Round sensors and lamps look out through square openings in a robot's grey ABS skin. Each opening needs an insert that closes the square and holds the round fitting.
- The opening is 126 mm square with 8 mm corners, in a wall 3 mm thick. The insert must lie flush outside and can be reached from behind.
- The fitting is a rubber part that buttons into a 74 mm hole through 3 mm of material, in the middle.
- Openings repeat every 150 mm along a column, and the next insert needs its own hold on the wall. In places there is room only to the left and right, so the insert must also work turned by 90°.
- Daily wiping with disinfectant, and a push of 30 N from a finger.
- 600 a year.

Six hundred alike a year, all visible, justify a simple injection mould. ABS matches the skin in colour and bonds well to it.

The plate is 124 mm square with 7 mm corners, which leaves an even 1 mm joint. It is 3 mm thick, so it lies flush with the wall and suits the rubber fitting's groove. The 74 mm hole is plain.

To keep it from falling through, two ears stand behind the plate on opposite edges, each 90 mm long and 2 mm thick. They overlap the wall by 8 mm and are bonded there. In a column two neighbours' ears then stay 8 mm apart. With ears on two sides only, the insert can be turned where space above and below is short.

The mould parts behind the plate. The outer edges have 1° of draft and there are no undercuts, so it needs no slides.

The part in CadQuery (millimetres):

```python
"""Port surround. Its plate lies flush in the shell; the two ears are bonded behind the wall."""

import cadquery as cq

WALL = 3
PORT_SQUARE = 126
HORN_HOLE = 74

half = PORT_SQUARE / 2 - 1
plate = cq.Sketch().rect(2 * half, 2 * half).vertices().fillet(7)
ear = cq.Sketch().rect(90, 11).vertices().fillet(3)

surround = (
    cq.Workplane("XY", origin=(0, 0, -WALL))
    .placeSketch(plate)
    .extrude(WALL, taper=1)
    .faces(">Z")
    .workplane(origin=(0, 0, 0))
    .hole(HORN_HOLE)
)
for s in (1, -1):
    surround = surround.union(
        cq.Workplane("XY", origin=(0, s * (half + 3.5), -WALL)).placeSketch(ear).extrude(-2, taper=1)
    )

result = surround
```
